This is the rotating top of a drone's outer-rotor motor: it joins the magnet ring, the shaft and the propeller's hub, at up to 4,800 rpm with 6.5 N m of torque and 143 N of upward pull. Taking its top face as datum, the magnet ring (80 mm outside, 77 mm bore) begins 6 mm below, the upper bearing's inner ring (12 mm bore, 15.8 mm outside) 9 mm below, the shaft is 12.01 mm thick with a 16 mm head resting on the face, and the hub takes four M3 screws at (±7, ±11.5) mm. The bell must turn clear of the fixed parts inside: the windings reach up to 7 mm below the face (67 mm across), the stator's core to 9 mm below (72 mm across), and the bearing housing to 7.5 mm below (32 mm outside, with a 21 mm mouth). The windings inside must be cooled by air that enters under the magnet ring, in dusty summer heat and in drizzle.

Runout matters most at 4,800 rpm, so the bell is turned from 6061 bar, and its underside is then hollowed, channelled, drilled and tapped on the mill.

The bore is reamed to 11.98 mm, a 0.03 mm press on the shaft. A central boss 15 mm across reaches down to the bearing's inner ring, and touches only that ring. A 2 mm spigot, 0.05 mm under the magnet ring's bore, centres the ring for bonding.

Cooling needs a way out at the top. Twelve channels, 10 mm wide, are cut 2.5 mm into the underside and break out through the rim, so they throw air outward as the bell turns and draw fresh air up past the windings. They leave a closed 3.5 mm skin above, which keeps rain from falling straight in, and the full 6 mm near the middle, where the four M3 threads carry the propeller's torque. The finished bell is balanced with its ring.

The part in CadQuery (millimetres):

```python
"""Motor bell. z runs up from the axis of the arm's tube; the top face, the brief's datum, lies at z = 47."""

import cadquery as cq

POD_TOP = 12
MOTOR_D, MOTOR_TOP = 80, 47
PILOT_H = 1.5
STATOR_Z = 18
STATOR_H = 20
MAGNET_RING_TOP = 41
MAGNET_RING_BORE = 77
BEARING_W = 6
BEARING_ZS = (POD_TOP - PILOT_H, STATOR_Z + STATOR_H - BEARING_W)
BELL_BORE = 11.98
BELL_HUB_D, BELL_SPIGOT = 15, 2
BELL_GROOVE = (43.5, 44.5)
VENTS, VENT_W, VENT_FROM = 12, 10, 26  # channels under the bell fan out the air that comes in below the magnet ring
HUB_SCREWS = [(x, y) for x in (-7, 7) for y in (-11.5, 11.5)]


def section(profile, plane="XZ"):
    """A half section through the given corners, to revolve."""
    return cq.Workplane(plane).polyline(profile).close()


def motor_bell_section():
    rim, spigot, web = MOTOR_D / 2, MAGNET_RING_BORE / 2 - 0.025, MAGNET_RING_TOP
    seat, lip, (low, high) = BEARING_ZS[1] + BEARING_W, MAGNET_RING_TOP - BELL_SPIGOT, BELL_GROOVE
    return [(BELL_BORE / 2, seat), (BELL_HUB_D / 2, seat), (BELL_HUB_D / 2, web), (spigot - 2, web), (spigot - 2, lip), (spigot, lip), (spigot, web), (rim, web),
            (rim, low), (rim - 0.7, low), (rim - 0.7, high), (rim, high), (rim, MOTOR_TOP - 1), (rim - 1, MOTOR_TOP),
            (BELL_BORE / 2 + 0.4, MOTOR_TOP), (BELL_BORE / 2, MOTOR_TOP - 0.4)]


bell = section(motor_bell_section()).revolve(360, (0, 0), (0, 1))

vents = (
    cq.Workplane("XY", origin=(0, 0, BELL_GROOVE[0]))
    .polarArray((VENT_FROM + MOTOR_D / 2) / 2, 0, 360, VENTS)
    .slot2D(MOTOR_D / 2 - VENT_FROM + VENT_W, VENT_W)
    .extrude(-MOTOR_TOP)
)
screw_holes = cq.Workplane("XY").pushPoints(HUB_SCREWS).circle(3 / 2).extrude(MOTOR_TOP + 1)

result = bell.cut(vents).cut(screw_holes)
```
